- Upper attachment of an instrument mast at the tail of a robot.
- The mast is an upright 40 mm square steel tube with 2 mm wall. Its front face is parallel to the bumper it is fixed to.
- Datum: the point of the bumper's face behind the mast's centreline. An 8 mm steel plate behind the 6 mm plastic bumper has M6 threads at x = ±43, z = ±11 mm.
- A second attachment lies 294 mm lower.
- Load: a person pulls 200 N backwards on a screen 433 mm above the datum, which pulls 495 N on this attachment.
- The mast must come off with a hexagon key from behind.
- Humid air, splashes. Two a year.

A flat lug across the tube's front face does the job: 102 × 46 mm, laser-cut from 6 mm S235, tumbled, then welded to the mast and coated with it.

The screws sit 23 mm outside the tube's sides. That leaves 18 mm between tube and screw head for the weld bead and the key. Four 6.6 mm holes take M6 screws, with 12 mm of steel from hole centre to the upper and lower edges.

Each side carries half of 495 N on that 23 mm lever: 5.7 N m on a 46 × 6 mm section, or 21 MPa. A thinner lug would hold too, but 6 mm stays flatter under the weld and spreads the clamping over the plastic.

CAD program (build123d, mm):

```python
"""Mast bracket. Origin on the datum, but drawn lying flat: y is the brief's z (up), and z points backwards from the bumper to the mast."""

from build123d import *

SIDES = (-1, 1)  # left, right
UP = (0, 0, 1)
FORE = (0, 1, 0)
RIGHT = (1, 0, 0)
CLEAR = {3: 3.4, 4: 4.5, 5: 5.5, 6: 6.6, 8: 9, 10: 11, 14: 15.5}  # ISO 273, medium
MAST_BRACKET_T = 6
MAST_BRACKET, MAST_SCREWS = (102, 46), [(s * 43, t * 11) for s in SIDES for t in SIDES]
BASE = (Align.CENTER, Align.CENTER, Align.MIN)


def at(origin, z=UP, x=None):
    """A place: the piece's z axis along z, its x axis along x."""
    return Location(Plane(origin, x_dir=x or (FORE if abs(z[0]) > 0.9 else RIGHT), z_dir=z))


def block(size, z=0, centre=(0, 0), radius=0, mode=Mode.ADD):
    """An upright block with rounded corners that stands on height z."""
    with BuildSketch(Plane.XY.offset(z)) as sketch:
        with Locations(centre):
            RectangleRounded(*size[:2], radius) if radius else Rectangle(*size[:2])
    extrude(sketch.sketch, size[2], mode=mode)


def rods(d, length, *starts, way=UP, mode=Mode.ADD):
    """Cylinders that run from each start along way."""
    with Locations(*(at((*p, 0)[:3], way) for p in starts)):
        Cylinder(d / 2, length, align=BASE, mode=mode)


def holes(d, depth, *mouths, way=UP):
    """Holes that run from each mouth along way."""
    rods(d, depth, *mouths, way=way, mode=Mode.SUBTRACT)


thickness = MAST_BRACKET_T

with BuildPart() as part:
    block((*MAST_BRACKET, thickness), radius=7)
    holes(CLEAR[6], thickness, *MAST_SCREWS)

result = part.part
```
